Two metals evaporate side by side in our chamber. Neither may coat the other's boat, or the quartz crystal that measures the other's rate. Design the screen between them.

Origin: the middle of the chamber's floor; x to the right, y to the rear.
- Melts: 11 × 36 mm, long side along y, at x ±45, height 76.
- Crystals: 8 mm openings at x ±124, y 127, height 303.
- Wafers: at height 394, out to 162.5 mm from the centre. Shade them as little as possible.
- Shutters: they come within 5 mm of the middle plane at height 116.
- Electrode insulators: from x ±24 outward.
- Lamp unit from y 97, a plug from y −101.
- Fixing: two M4 threads, 7 mm deep, at x 11, y ±18.

The screen is taken out through the front door for blasting. Vacuum 1 × 10⁻⁶ mbar, no zinc or paint. Thirty a year.

Height is the real choice here: too low and a crystal sees the wrong metal, too high and the wafers lie in shadow. The highest line from a melt's far edge to the other side's crystal crosses the middle plane at 76 + 227 × 50.5 / 170.5 = 143 mm. I made the screen 146 mm high. Seen from a melt's centre, 44.25 mm from the upright's face, it then hides the wafer plane only beyond 44.25 × 318 / 70 − 45 = 156 mm, the last 6.5 mm of a wafer's edge as it passes the far side.

It is one piece of 1.5 mm 304 stainless, laser-cut and bent once, which can be blasted bare. The upright stands exactly in the middle plane, so each shutter clears it by 4.2 mm.

The upright is 150 mm long, enough to cover the sight lines and still clear of lamp and plug. The foot reaches to x 20, 4 mm short of the insulators, and has two 4.5 mm holes for the M4 screws.

CAD program (FreeCAD, mm):

```python
"""Divider. Keeps each source's vapour off the other source and its crystal."""

import math
import FreeCAD as App
import Part
from FreeCAD import Vector

CLEAR = {3: 3.4, 4: 4.5, 5: 5.5, 6: 6.6, 8: 9, 10: 11}
SKIN = 1.5
BEND_R = 1.5
DIVIDER, DIVIDER_SCREWS = (150, 146, 20), ((11, -18), (11, 18))

length, high, foot = DIVIDER
left, right = -SKIN / 2, SKIN / 2
bend_x, bend_z = right + BEND_R, SKIN + BEND_R  # centre of the bend


def at(x, z):
    """A point of the section, at the sheet's low y end."""
    return Vector(x, -length / 2, z)


def bend(r):
    """The quarter arc of radius r from the upright to the foot."""
    middle = r * math.sqrt(0.5)
    return Part.Arc(
        at(bend_x - r, bend_z),
        at(bend_x - middle, bend_z - middle),
        at(bend_x, bend_z - r),
    ).toShape()


section = Part.Wire([
    Part.makeLine(at(left, high), at(left, bend_z)),
    bend(BEND_R + SKIN),
    Part.makeLine(at(bend_x, 0), at(foot, 0)),
    Part.makeLine(at(foot, 0), at(foot, SKIN)),
    Part.makeLine(at(foot, SKIN), at(bend_x, SKIN)),
    bend(BEND_R),
    Part.makeLine(at(right, bend_z), at(right, high)),
    Part.makeLine(at(right, high), at(left, high)),
])
sheet = Part.Face(section).extrude(Vector(0, length, 0))

holes = [Part.makeCylinder(CLEAR[4] / 2, SKIN + 2, Vector(x, y, -1)) for x, y in DIVIDER_SCREWS]

result = sheet.cut(holes)
Part.show(result)
```
